A tendon sensor is held behind the ankle by a cuff, which this part forms. The datum is the leg's axis, 56 mm above the ankle joint.

- The leg is about 60 mm wide and 64 mm deep here.
- The sensor's holder is 25 mm wide. Its slot, 32.6 mm high and 3.3 mm deep, begins 42.3 mm behind the axis.
- Two upright bars, 72 mm long and 4.5 mm thick, lie on the skin 62 degrees to either side of the back. The cuff must hold them down.
- The shin's front is 33.5 mm ahead of the axis, padding room included. The cuff opens there, on two mating tapes 20 mm long and 0.75 mm thick each.
- It must press the sensor on evenly without cutting into the skin.
- Closed by hand, sweaty; 10 a year.

Even pressure asks for a wide, soft band. I take 3 mm padded fabric, 32 mm wide, which nearly fills the holder's slot, so the holder cannot rock on it. It is cut as one straight strip and takes its shape on the leg.

From the slot it runs forward over the two bars. There it stands about 38 mm from the axis, so it bears on the bars and not on the skin beside them. It then closes in to the shin.

The ends are drawn with an overlap of 20 mm at the front, the length of the outer end's tape. With both tapes between them, the outer end lies 4.5 mm outside the inner one. The shin is the place for the closure: the wearer can reach it, and tightening there draws both sides of the holder equally toward the tendon.

That overlap is the loose cuff's: between the bars and the shin it is drawn up to 8 mm off the skin. Pulled taut, it has about 20 mm of length to take up: the ends then overlap by about 40 mm, where two 20 mm tapes would miss each other. So I ask the designer of the tapes for a loop tape 60 mm long on the inner end, measured back from that end; the outer end's hook tape stays at 20 mm. It then grips fully at any overlap from 20 to 60 mm, which leaves the taut cuff about 20 mm either way. With the 20 mm loop tape the cuff can't be fastened tight, so it must not be made before the longer one is settled.

CAD program (FreeCAD, mm):

```python
"""Sensor strap."""

import math

import FreeCAD as App
import Part
from FreeCAD import Vector

SKIN_Y = -32
HOLDER_LIFT = 2.3
HOLDER_SIZE = (25, 13, 36)
HOLDER_TUNNEL = 8
STRAP_W, STRAP_T, STRAP_FRONT, STRAP_LAP, STRAP_TAPE_T = 32, 3, 33.5, 20, 0.75  # a padded cuff; its ends lap over the shin on hook-and-loop tape, by 20 as drawn loose and by about 40 when pulled taut
STRAP_BEND, STRAP_CORNERS = 9, [(25.4, -32.6, 30), (40.3, -4.3, 30)]  # behind the holder; then across, forward and bend radius on either side of a stay
STRAP_SHIN = (30.5, 26)  # across and bend radius


def strap_path():
    """From its inner end on the shin, once round the ankle and through the holder, to its outer end."""
    shin, bend = STRAP_SHIN
    side = [(HOLDER_SIZE[0] / 2 + 3.5, SKIN_Y - HOLDER_LIFT - HOLDER_TUNNEL, STRAP_BEND), *STRAP_CORNERS]
    over = STRAP_FRONT + STRAP_T + 2 * STRAP_TAPE_T
    return [(STRAP_LAP / 2, STRAP_FRONT, 0), (-shin, STRAP_FRONT, bend), *((-x, y, r) for x, y, r in reversed(side)), *side, (shin, over, bend), (-STRAP_LAP / 2, over, 0)]


def fillet_polyline(points, radii):
    """Edges of an open polyline with a rounded corner at each inner point."""
    edges, start = [], points[0]
    for before, corner, after, radius in zip(points, points[1:], points[2:], radii):
        back = (before - corner).normalize()
        ahead = (after - corner).normalize()
        half = back.getAngle(ahead) / 2
        inward = (back + ahead).normalize()
        setback = radius / math.tan(half)
        arc_start = corner + back * setback
        arc_mid = corner + inward * (radius / math.sin(half) - radius)
        arc_end = corner + ahead * setback
        edges.append(Part.makeLine(start, arc_start))
        edges.append(Part.Arc(arc_start, arc_mid, arc_end).toShape())
        start = arc_end
    edges.append(Part.makeLine(start, points[-1]))
    return edges


path = strap_path()
thick = STRAP_T
width = STRAP_W

inner, bends = [Vector(x, y, -width / 2) for x, y, r in path], [p[2] for p in path[1:-1]]
out = [(b - a).normalize().cross(Vector(0, 0, 1)) for a, b in zip(inner, inner[1:])]
outer = [p + (a + b) * (thick / (1 + a.dot(b))) for p, a, b in zip(inner, out[:1] + out, out + out[-1:])]

edges = fillet_polyline(inner, bends)
edges.append(Part.makeLine(inner[-1], outer[-1]))
edges += fillet_polyline(outer[::-1], [bend + thick for bend in reversed(bends)])
edges.append(Part.makeLine(outer[0], inner[0]))
profile = Part.Face(Part.Wire(edges))
band = profile.extrude(Vector(0, 0, width))

result = band
Part.show(result)
```
